- Turns a small magnet over a sensor chip, so that a robot joint knows which of the rotor's six turns it stands in. Those readings lie 60° apart.
- Axial datum: the shell's rear face, 0, with the rear positive.
- Driven by a stainless pinion on the rotor: 25 teeth, module 0.4, 20°, 11 mm away, from 0.5 to 3.5 mm. The wheel must make 5 turns for the rotor's 6.
- Bearing 3 × 7 × 3 mm, sunk in the shell with its rear face at 0; inner ring 4.3 mm outside.
- Magnet 3 × 1 mm; chip face at 4.4 mm.
- 1,500 rpm, no load but friction. No grease, as an open circuit board lies just behind.
- One per joint, 1,500 a year.

Steel would disturb the magnet's field, and metal dust could short the board. Fine-weave phenolic runs dry on the stainless pinion and sheds nothing that conducts. Wheel and stem are one piece, turned and then hobbed.

A ratio of 25 to 30 gives the five turns in six, and 0.4 × (25 + 30)/2 is the 11 mm asked for. The teeth are 3 mm wide, like the pinion's, and thinned by 0.04 mm. If the pinion is thinned as much, the play is 0.08 mm at 6 mm radius, or 0.8°, which is harmless when the readings lie 60° apart.

The 3.005 mm stem fills the bearing's full width. A collar 4.2 mm across and 0.5 mm high touches only the inner ring and holds the teeth off the shell. A pocket 0.7 mm deep leaves the magnet 0.3 mm proud, 0.6 mm from the chip.

The model, in build123d:

```python
"""Encoder wheel. The shell's rear face, the brief's 0, lies at z = -35 here, and +z points to the front: z = -35 - the brief's figure."""

from math import acos, cos, degrees, dist, radians, sin, tan
from build123d import *

JOURNAL_GRIP = 0.005
LEAD_IN = 0.3
WHEEL_BEARING = (3, 7, 3)  # 683
SHELL_END_Z = -35
MODULE, PRESSURE_ANGLE = 0.5, 20
ROOT_FILLET = 0.35  # in modules
ENCODER_MODULE = 0.4
WHEEL_TEETH = 30
ENCODER_BACKLASH = 0.04
ENCODER_FRONT_Z, ENCODER_REAR_Z, MAGNET_PROUD, MAGNET_PLAY = -35.5, -38.5, 0.3, 0.1
WHEEL_MAGNET = (3, 1)
WHEEL_COLLAR_D = 4.2


def polar(r, angle):
    return r * cos(radians(angle)), r * sin(radians(angle))


def chamfered(profile):
    """A turned profile's (diameter, z) points; a third number chamfers that corner."""
    points = []
    for k, (d, z, *size) in enumerate(profile):
        if not size:
            points.append((d, z))
            continue
        for other in (profile[k - 1], profile[(k + 1) % len(profile)]):
            share = size[0] / dist((d / 2, z), (other[0] / 2, other[1]))
            points.append((d + (other[0] - d) * share, z + (other[1] - z) * share))
    return points


def section(profile):
    """The half section of a turned piece."""
    with BuildSketch(Plane.XZ) as half:
        with BuildLine():
            Polyline([(d / 2, z) for d, z in chamfered(profile)], close=True)
        make_face()
    return half.sketch


def at_face(points, z, way=1):
    """Places for holes that go in from the face at z; way 1 looks to the front, -1 to the rear."""
    return Locations([Location((x, y, z), (0 if way > 0 else 180, 0, 0)) for x, y in points])


def gear_outline(teeth, thinning, tip=1, root=1.25, module=MODULE):
    """Involute spur teeth, one of them centred on +x; tip and root in modules from the pitch circle."""
    pitch_r = module * teeth / 2
    base_r, tip_r, root_r = pitch_r * cos(radians(PRESSURE_ANGLE)), pitch_r + tip * module, pitch_r - root * module

    def roll(r):
        pressure = acos(min(base_r / r, 1))
        return degrees(tan(pressure) - pressure)

    def flank(r, side, middle):
        return polar(r, middle + side * (90 / teeth - degrees(thinning / pitch_r) / 2 + roll(pitch_r) - roll(r)))

    fillet_r = root_r + ROOT_FILLET * module
    start_r, step = max(base_r, fillet_r), 360 / teeth
    rise = (start_r, (start_r + tip_r) / 2, tip_r)
    edges = []
    for middle in (k * step for k in range(teeth)):
        for side in (-1, 1):
            edges.append(Edge.make_three_point_arc(*(flank(r, side, middle) for r in rise)))
            if fillet_r < base_r:
                edges.append(Edge.make_line(flank(fillet_r, side, middle), flank(base_r, side, middle)))
        edges.append(Edge.make_three_point_arc(flank(tip_r, -1, middle), polar(tip_r, middle), flank(tip_r, 1, middle)))
        edges.append(Edge.make_three_point_arc(flank(fillet_r, 1, middle), polar(root_r, middle + step / 2), flank(fillet_r, -1, middle + step)))
    return Face(Wire(edges))


WHEEL_STEM = [
    (WHEEL_BEARING[0] + JOURNAL_GRIP, SHELL_END_Z + WHEEL_BEARING[2], LEAD_IN), (WHEEL_BEARING[0] + JOURNAL_GRIP, SHELL_END_Z), (WHEEL_COLLAR_D, SHELL_END_Z),
    (WHEEL_COLLAR_D, ENCODER_FRONT_Z)]
stem = WHEEL_STEM
teeth = WHEEL_TEETH
magnet = WHEEL_MAGNET

with BuildPart() as gear:
    revolve(section([(0, stem[0][1]), *stem, (0, ENCODER_FRONT_Z)]), Axis.Z)
    extrude(Pos(0, 0, ENCODER_REAR_Z) * gear_outline(teeth, ENCODER_BACKLASH, module=ENCODER_MODULE), ENCODER_FRONT_Z - ENCODER_REAR_Z, dir=(0, 0, 1))
    with at_face([(0, 0)], ENCODER_REAR_Z, -1):
        Hole((magnet[0] + MAGNET_PLAY) / 2, magnet[1] - MAGNET_PROUD)

result = gear.part
```
